Filtered air leaves a robot vacuum's dust box sideways, and the fan draws from above. We need the passage between them.

Datum: the face of the box's spout, z toward the fan; heights are from the floor. The spout's opening is 26.6 mm wide, from 20 to 39 mm high. The box slides home at 14° to this face, onto a foam ring 3 mm thick that should end up 2 mm thick. The wall there has an opening about 44 mm wide, up to 66 mm high; from the spout's middle it reaches 24 mm to the screw post's side and 19.5 mm to the other.

The fan's axis is upright at z 38.3. Its inlet, 25 mm across, faces down at height 43.4, with a 2 mm foam ring below it. The impeller starts at height 45.8. The chassis offers two cradles 31.3 mm wide at z 14 and 44, with floors at height 19.1, and a screw post at z 26, 19.5 mm to one side, height 30.

Flow is about 8 l/s at up to 3 kPa. Fingers must not reach the impeller. 100,000 a year.

The shape is a box-shaped tube, closed at the far end, with a hole in its roof. I mould it in ABS and core it in one pull from the flange. A single slide makes the fan's seat, the inlet hole and the screw hole.

The tube is 31 × 22 mm outside with 1.8 mm walls, which fits the cradles with some play: its draft leaves it 30.8 mm wide in the first and 30.2 mm in the second, where it also stands 0.3 mm above the floor. Should it sink that far, it tips about its screw and drops nearly 0.5 mm at the far edge of the fan's foam, which is still pressed there by just over 0.1 mm. Inside, 27.4 × 18.4 mm gives about 500 mm², so 8 l/s runs at 16 m/s. That costs roughly 0.5 × 1.2 × 16² = 0.15 kPa at the turn, little beside 3 kPa.

The flange stands 2 mm from the spout and is 39 mm wide, room for the foam ring. It continues up to 65.9 mm to cover most of the wall's opening above the tube. The roof is flat at 42 mm, so the fan's foam is pressed from 2 to 1.4 mm. Three 2 mm bars cross the 25 mm inlet, because the impeller turns only 3.8 mm above the roof. A single bar would leave two gaps of 11.5 mm, and a child's finger could reach it. The three stand 6.75 mm apart from middle to middle and leave gaps of 4.75 mm, too narrow even for the 5.6 mm probe that stands for a small child's finger. The same slide makes them, and the 357 mm² left open runs at 22 m/s, or about 0.3 kPa. One ear at the side takes the screw; the cradles do the rest.

The model, in CadQuery:

```python
"""Fan duct. It turns the air from the box's spout up into the fan; z runs from its flange, 2 mm from the spout's face, toward the fan, and y is the height from the floor."""

import cadquery as cq

DRAFT = 0.55
RAIL_Z = 66
SPOUT_R = 38.3
FAN_EYE = 26
DUCT_W, DUCT_FLANGE, DUCT_Z, DUCT_L, DUCT_EAR, DUCT_EAR_Z, DUCT_FOAM = 31, 39, (19, 41), 53, (-19.5, 24), 30, (3, 2)  # the foam free and squeezed
SMALL_CLEAR = 2.5

DUCT_EYE = SPOUT_R - DUCT_FOAM[1]
(z0, z1), (ear_x, ear_z) = DUCT_Z, DUCT_EAR


def duct_section(grow=0, r=3.5):
    return cq.Sketch().rect(DUCT_W + 2 * grow, z1 - z0 + 2 * grow).vertices().fillet(r)


def slab(x0, x1, y0, y1, z, length, draft=0):
    """A block on the height z, narrowing by the draft as it goes."""
    base = cq.Workplane("XY", origin=(x0, y0, z)).rect(x1 - x0, y1 - y0, centered=False)
    return base.extrude(length, taper=draft) if draft else base.extrude(length)


axis = (0, (z0 + z1) / 2, 0)
duct_bore = cq.Workplane("XY", origin=axis).placeSketch(duct_section(-1.8, 2)).extrude(DUCT_L - 1.8, taper=DRAFT)

# The fan's eye, with three bars that keep a child's fingers out, and the screw hole.
eye = (
    cq.Sketch()
    .circle((FAN_EYE - 1) / 2)
    .push([(x, 0) for x in (-6.75, 0, 6.75)])  # gaps of 4.75
    .rect(2, FAN_EYE, mode="s")
    .reset()
)
eye_holes = cq.Workplane("XZ", origin=(0, z1 + 2, DUCT_EYE)).placeSketch(eye).extrude(2 + 4.5, taper=DRAFT)
screw_hole = (
    cq.Workplane("XZ", origin=(ear_x, z1 + 2, ear_z))
    .circle((SMALL_CLEAR + 0.2) / 2)
    .extrude(z1 + 2 - (DUCT_EAR_Z - 0.5), taper=DRAFT)
)

duct = (
    slab(-DUCT_FLANGE / 2, DUCT_FLANGE / 2, z0 - 3.5, RAIL_Z - 0.1, 0, 2)
    .union(cq.Workplane("XY", origin=axis).placeSketch(duct_section()).extrude(DUCT_L, taper=DRAFT))
    .union(slab(-DUCT_W / 2 - 1, DUCT_W / 2 + 1, z1 - 2.4, z1 + 2, 0, DUCT_L, DRAFT))
    .cut(slab(-DUCT_W, DUCT_W, z1 + 1, z1 + 3, 2, DUCT_L - 2))
    .union(slab(ear_x - 3.7, 1 - DUCT_W / 2, DUCT_EAR_Z - 0.2, DUCT_EAR_Z + 2.2, 0, ear_z + 4, 0.5))
    .cut(duct_bore)
    .cut(eye_holes)
    .cut(screw_hole)
)

result = duct
```
